In a drone's motor, one M5 screw in the shaft's foot clamps both bearings' inner rings in a stack on the shaft. Something must hold the two rings apart.

- Shaft: 12 mm.
- Inner rings: 17.1 mm outside, with 11 mm between their facing ends.
- Around the gap, standing still: a housing bore of 24 mm and a spring washer of 21 mm bore.
- Clamping force: up to 5 kN.
- It turns with the shaft, up to 4,800 rpm.
- The bearings are sealed; the place stays dry.
- 2,000 a year.

A plain sleeve is enough, turned from 6061-T6 and parted off at 11 mm. The length is the size that matters: with square ends it sets the rings apart without tilting them.

The 16 mm outside keeps the sleeve on the inner rings, 0.55 mm inside their edge, so it can't touch the bearings' seals. It also runs 2.5 mm clear of the spring washer. The 12.2 mm bore slips over the shaft and leaves the centring to the bearings.

That leaves 84 mm² of metal. At 5 kN it is pressed with 59 MPa, about a quarter of yield, so steel would gain nothing.

CAD program (CadQuery, mm):

```python
"""Bearing spacer."""

import cadquery as cq

BEARING_WIDTH = 8
BEARING_Z = (41, 60)
SPACER_D = 16
SPACER_BORE = 12.2

z0 = BEARING_Z[0] + BEARING_WIDTH
z1 = BEARING_Z[1]

result = (
    cq.Workplane("XY", origin=(0, 0, z0))
    .circle(SPACER_D / 2)
    .circle(SPACER_BORE / 2)
    .extrude(z1 - z0)
)
```
